- Gives a threaded fitting enough hold on the thin wall of a square sliding sleeve, which carries suction cups along a beam.
- The sleeve is 70 mm square. Its 5 mm wall is broached to 4.4 mm after welding. One boss sits on its top face and one underneath.
- Top: a spring plunger with an M12 thread, 11 mm long, and an 8 mm pin that drops into the beam through a plain 8.5 mm hole in the sleeve's wall.
- Underneath: an M12 star knob, screwed through boss and wall against the beam to take up play.
- Hand-tightening the knob pushes with about 2 kN.
- Both are worked by gloved hands, in rain.
- 400 a year.

M12 has a pitch of 1.75 mm, so the bare 4.4 mm wall would hold about two and a half turns. That is little for a thread that gloved hands turn again and again in the wet. An 11 mm boss gives six turns of its own and matches the plunger's thread, so the plunger's hexagon seats just as its thread is fully in.

I choose a 24 mm round: it leaves 6 mm of wall round the thread and room on the 70 mm face for a weld all round. S355 welds to the sleeve without special care.

At 400 a year the piece should be as plain as possible, so it is a slice turned from bar with two chamfers and one through thread. The same boss serves top and bottom. The M12 is tapped right through before welding. Afterwards it would be too late for the top boss: the 8.5 mm hole beneath it is smaller than the thread's 10.2 mm core, so the tap would stop on the wall, leave the last turns uncut and keep the plunger's hexagon from seating. Since weld heat can distort a finished thread, a bottoming tap clears the top one after welding. Underneath, where the wall is drilled 10.2 mm, a tap follows the boss's thread on through the wall.

The model, in build123d:

```python
"""Knob boss."""

from collections import namedtuple
from build123d import *

BOSS_D, BOSS_H = 24, 11  # lengthens an M12 thread in a tube's wall


def outline(corners):
    """A polygon; a third number rounds that corner."""
    with BuildSketch(mode=Mode.PRIVATE) as sketch:
        with BuildLine():
            Polyline(*[c[:2] for c in corners], close=True)
        make_face()
        for x, y, radius in (c for c in corners if len(c) == 3):
            fillet(sketch.vertices().sort_by_distance((x, y, 0))[0], radius)
    return sketch.sketch


def revolved(corners):
    """A section (r, z) turned about z."""
    section = outline(corners)
    with BuildPart() as part:
        with BuildSketch(Plane.XZ):
            add(section)
        revolve(axis=Axis.Z)
    return part.part


def turned(start, steps, bore=(), edge=0.5):
    """A round piece along z from start: outside and bore as steps (diameter, up to z), chamfered at both ends."""
    def run(steps, inward):
        ends = [start] + [z for _, z in steps]
        line = [(d / 2, z) for (d, _), z0, z1 in zip(steps, ends, ends[1:]) for z in (z0, z1)]
        (r0, z0), (r1, z1) = line[0], line[-1]
        return [(r0 + inward, z0), (r0, z0 + edge), *line[1:-1], (r1, z1 - edge), (r1 + inward, z1)] if edge else line
    return revolved(run(steps, -edge) + (run(bore, edge) if bore else [(0, start), (0, steps[-1][1])])[::-1])


def rod(mouth, along, d, length):
    return Solid.make_cylinder(d / 2, length, Plane(mouth, z_dir=along))


Bore = namedtuple("Bore", "at along d depth pitch thread sink", defaults=(0, 0, 0))  # with a pitch it is tapped; with a thread length, blind; sink: its countersink
COARSE = {3: 0.5, 4: 0.7, 5: 0.8, 6: 1, 8: 1.25, 10: 1.5, 12: 1.75, 16: 2, 20: 2.5}
BOSS_BORES = [Bore((0, 0, BOSS_H), (0, 0, -1), 12, BOSS_H, COARSE[12])]
blank = turned(0, [(BOSS_D, BOSS_H)])
bores = BOSS_BORES

with BuildPart() as part:
    add(blank)
    for b in bores:
        add(rod(b.at, b.along, b.d, b.thread or b.depth), mode=Mode.SUBTRACT)
        if b.sink:
            add(Solid.make_cone(b.sink / 2, 0, b.sink / 2, Plane(b.at, z_dir=b.along)), mode=Mode.SUBTRACT)
        if b.thread:
            core = round(b.d - b.pitch, 1)
            floor = Plane(Vector(b.at) + Vector(b.along) * b.depth, z_dir=b.along)
            add(rod(b.at, b.along, core, b.depth), mode=Mode.SUBTRACT)
            add(Solid.make_cone(core / 2, 0, 0.3 * core, floor), mode=Mode.SUBTRACT)

result = part.part
```
